This part closes the lower end of a vertical quartz process tube: it rises on a lift, carrying the crucible's pedestal, and is clamped to a fixed flange with a 94 mm rim, 15° back and 72 mm bore. Heights count from the holder on which it stands and angles anticlockwise from the right, seen from above: the sealing face lies at 87.1 mm and takes a 76 mm centring ring with an 80 x 5 mm O-ring; a 20 mm pedestal socket passes through on the axis; a 25 mm pump pipe joins at 27 mm and -25°, an 18 mm relief boss at 43 mm and 65°, and a 6.35 mm argon tube at 6 mm and -62°; three M5 screws come from below on a 60 mm circle at 0, 120 and 240°. The clamp's lips reach in to 85 mm diameter, the inside sees 0.013 mbar to 0.25 bar above atmosphere, the lift closes with up to 530 N, and 30 are needed a year.

The cap is a vacuum-tight cup with one good seal face and several pipes welded in. It is turned in one piece from 304 bar, so no weld crosses the seal, and the side holes are then drilled in a jig.

- **Floor, 12 mm:** vacuum loads it with only 0.101 N/mm² x π/4 x 72² = 411 N. What is drilled into it sets the thickness: the argon tube's 6.35 mm hole at mid-height leaves 2.8 mm below it, and the screw holes are 9.9 mm deep.
- **Screw holes:** the M5 threads are blind. Their core holes end 2.1 mm below the chamber, so none can leak.
- **Gas way:** a 4 mm drilling runs inward from the tube to a 3.5 mm riser, 28 mm off the axis. At -62° it passes between two screws.
- **Wall, 5 mm:** the 82 mm neck clears the clamp's lips by 1.5 mm all round.
- **Rim:** 94 mm with a 15° back, matching the flange. A recess of 76.2 x 2.5 mm centres the ring.

CAD program (CadQuery, mm):

```python
"""Bottom cap."""

import math
import cadquery as cq

UP = cq.Vector(0, 0, 1)
MID_TOP = 930
TUBE_BORE = 72
NECK_D, RIM_D, RIM_RECESS, RIM_FACE, RIM_T, RIM_SLOPE, RING_WEB = 82, 94, 76.2, 82, 3, math.tan(math.radians(15)), 3.9
CLOSURE_Z = MID_TOP - RIM_FACE - RING_WEB / 2
CAP_Z, CAP_FLOOR, CAP_PCD, CAP_ANGLES = 757, 12, 60, (0, 120, 240)
KF_DEEP = 2.5
PIPE_D = 25
GAS_D = 6.35
BOSS_D = 18
SOCKET_D = 20
INLET_BORE, INLET_END, RISER_D, RISER_R = 4, 24, 3.5, 28  # the gas way in the cap's floor
BRANCH_ANGLE = -25
BRANCH_Z = 784
RELIEF_ANGLE = BRANCH_ANGLE + 90
RELIEF_Z = 800
INLET_ANGLE = -62
INLET_Z = CAP_Z + CAP_FLOOR / 2
PITCH = {3: 0.5, 4: 0.7, 5: 0.8, 6: 1, 8: 1.25, 12: 1.75}


def polar(r, angle, z=0):
    return cq.Vector(r * math.cos(math.radians(angle)), r * math.sin(math.radians(angle)), z)


def bolt_circle(d, z=0, angles=(45, 135, 225, 315)):
    return [polar(d / 2, angle, z) for angle in angles]


def drill(body, d, points, way, depth):
    for p in points:
        body = body.cut(cq.Workplane(cq.Plane(origin=p, normal=way)).circle(d / 2).extrude(depth))
    return body


def tap(body, d, points, way, depth):
    """Blind threads; the core hole runs three pitches further."""
    body = drill(body, d, points, way, depth)
    return drill(body, d - PITCH[d], points, way, depth + 3 * PITCH[d])


def clamp_rim(rim, neck, recess, bore, face):
    """The profile of a rim with a 15 degree back, from its neck round to its bore."""
    back = RIM_T + (rim - neck) / 2 * RIM_SLOPE
    return [(d / 2, face - z) for d, z in ((neck, back), (rim, RIM_T), (rim, 0), (recess, 0), (recess, KF_DEEP), (bore, KF_DEEP))]


inlet, way = cq.Vector(0, 0, INLET_Z - CAP_Z), polar(1, INLET_ANGLE)
rim = clamp_rim(RIM_D, NECK_D, RIM_RECESS, TUBE_BORE, CLOSURE_Z - RING_WEB / 2 - CAP_Z)
cap = (
    cq.Workplane("XZ")
    .polyline([(SOCKET_D / 2, 0), (NECK_D / 2, 0), *rim, (TUBE_BORE / 2, CAP_FLOOR), (SOCKET_D / 2, CAP_FLOOR)])
    .close()
    .revolve(360, (0, 0, 0), (0, 1, 0))
)
cap = drill(cap, PIPE_D, [(0, 0, BRANCH_Z - CAP_Z)], polar(1, BRANCH_ANGLE), RIM_D / 2)
cap = drill(cap, BOSS_D, [(0, 0, RELIEF_Z - CAP_Z)], polar(1, RELIEF_ANGLE), RIM_D / 2)
cap = drill(cap, GAS_D, [inlet + way * (TUBE_BORE / 2)], way, 10)
cap = cap.cut(cq.Workplane(obj=cq.Solid.makeCone(GAS_D / 2, 0, 0.3 * GAS_D, inlet + way * (TUBE_BORE / 2), way * -1)))  # the drill's point
cap = drill(cap, INLET_BORE, [inlet + way * INLET_END], way, 15)
cap = drill(cap, RISER_D, [inlet + way * RISER_R], UP, CAP_FLOOR)
cap = tap(cap, 5, bolt_circle(CAP_PCD, 0, CAP_ANGLES), UP, 7.5)

result = cap
```
